Under the carriage of a ground-testing machine, a chain turns the test rod. We need a cover below it to keep fingers and mud out.

Datum is the rod's axis, x forward, in the plane of four downward-facing pillar ends with M6 threads. These are at (−155, ±105) and (90, ±70) mm. Steel walls enclose the space at x = −203.5 and 126.5 and at y = ±130.5. The lowest turning part ends 4.8 mm above the datum plane.

The 19 mm rod passes through, and so must its 33.3 mm screw point. An M5 threaded sensor looks up from (0, 46) at holes in the chain wheel; two nuts fix it to the cover, and its gap of 0.8 mm must hold. The only load is a hand pressing up. Rain and soil come from below. One per machine, 60 a year.

Walls already close the sides, so a flat plate is enough, save at the rod's hole. It is laser-cut from 4.76 mm S235, needs no bending, and is zinc-plated against wet soil once its collar is welded on.

The outline stays 3 mm clear of every wall: 324 × 255 mm with 10 mm corners. It goes in from below past weld beads and paint, yet no finger passes the gap.

Four 6.6 mm holes meet the pillars. The rod's hole is 38.1 mm, which gives the 33.3 mm point 2.4 mm all round. A hole just for the rod would be tighter against mud, but would trap the point. By itself, though, the hole would let fingers in: it leaves 9.5 mm beside the rod, and all of its 38 mm when no rod is in, with the chain within a finger's reach. So a collar of 44.5 × 3.2 mm tube, 8 mm high, is welded on top round this hole. The nut that turns round the rod is 10.4 mm above the pillar ends, so the collar stops 2.4 mm below it, too little for a finger. Inside the collar a finger can still touch the ends of nut and spindle, but not the nut's slots or the chain.

The sensor passes through a 5.3 mm hole at 46 mm from the rod, and its two nuts clamp the sheet and set the 0.8 mm gap. Steel of this gauge, held at four points, keeps that gap better than a thin plastic cover, and the sheet itself stays off the parts turning 4.8 mm above when pressed by hand. It is the sensor's gap that sets the gauge: with 2.28 mm sheet, a push of 100 N at the middle lifts sheet and sensor by about 0.5 mm, and some 160 N puts the sensor against the wheel. The 4.76 mm sheet is nine times as stiff and gives less than 0.1 mm under 100 N.

With its collar the cover weighs 3.1 kg, which is 1.6 kg more than in 2.28 mm sheet. The carriage's weight loads the rod, so the designer of its trim weight is asked to take 1.6 kg off that.

The model, in build123d, with sheet and collar as one solid:

```python
"""Chain guard. The rod's axis is at x = 265, y = 0. The underside lies on z = 0, and the sheet's top, at z = 4.76, meets the pillar ends."""

from functools import cache
from math import radians, sin, tan
from build123d import *

PLATE = 4.76  # thinner sheet lets a hand push the sensor against the wheel
HEAVY = 9.53
CLEAR = {3: 3.4, 4: 4.5, 5: 5.5, 6: 6.6, 8: 9, 10: 11, 12: 13.5}
SIDES = (-1, 1)  # near, far
ROD_X = 265
FRAME_X = (-166, 401)
FRAME_Y = 140
FRAME_IN = FRAME_Y - HEAVY
CHANNEL_X = 52
TURN_SENSOR_D = 5
COUNT_R = 46
GUARD_COLLAR = (44.5, 3.2, 8)  # tube welded on round the rod's hole: outside, wall, height; it ends 2.4 below the turning nut
PILLARS = [(x, side * y) for x, y in ((110, 105), (355, 70)) for side in SIDES]
CUT = Mode.SUBTRACT
MIDDLE = ((0, 0),)


def oblong(x0, x1, y0, y1, r=0):
    return [(x0, y0, r), (x1, y0, r), (x1, y1, r), (x0, y1, r)]


def outline(corners, plane=Plane.XY):
    """A closed sketch through corners (x, y), rounded where they have a radius (x, y, r)."""
    points, turns = [Vector(c[0], c[1]) for c in corners], []
    for k, (corner, p) in enumerate(zip(corners, points)):
        r = corner[2] if len(corner) > 2 else 0
        a, b = (points[k - 1] - p).normalized(), (points[(k + 1) % len(points)] - p).normalized()
        half = radians(a.get_angle(b)) / 2
        turns.append((p + a * (r / tan(half)), p + (a + b).normalized() * (r / sin(half) - r), p + b * (r / tan(half))) if r else (p,))
    with BuildSketch(plane) as sketch:
        with BuildLine():
            for last, turn in zip(turns[-1:] + turns, turns):
                if (turn[0] - last[-1]).length > 1e-6:
                    Line(last[-1], turn[0])
                if len(turn) > 1:
                    ThreePointArc(*turn)
        make_face()
    return sketch.sketch


def prism(corners, z0, z1, plane=Plane.XY, mode=Mode.ADD):
    extrude(outline(corners, plane.offset(z0)), z1 - z0, dir=plane.z_dir, mode=mode)


def drum(d, z0, z1, spots=MIDDLE, plane=Plane.XY, mode=Mode.ADD):
    with Locations(*[plane.location * Pos(x, y, (z0 + z1) / 2) for x, y in spots]):
        Cylinder(d / 2, abs(z1 - z0), mode=mode)


def holes(d, spots=MIDDLE, z0=-500, z1=500, plane=Plane.XY):
    drum(d, z0, z1, spots, plane, CUT)


@cache
def make_chain_guard():
    outside, wall, height = GUARD_COLLAR
    with BuildPart() as piece:
        prism(oblong(CHANNEL_X + HEAVY + 3, FRAME_X[1] - HEAVY - 3, 3 - FRAME_IN, FRAME_IN - 3, 10), 0, PLATE)
        drum(outside, PLATE, PLATE + height, [(ROD_X, 0)])
        holes(CLEAR[6], PILLARS)
        holes(outside - 2 * wall, [(ROD_X, 0)])
        holes(TURN_SENSOR_D + 0.3, [(ROD_X, COUNT_R)])
    return piece.part


result = make_chain_guard()
```
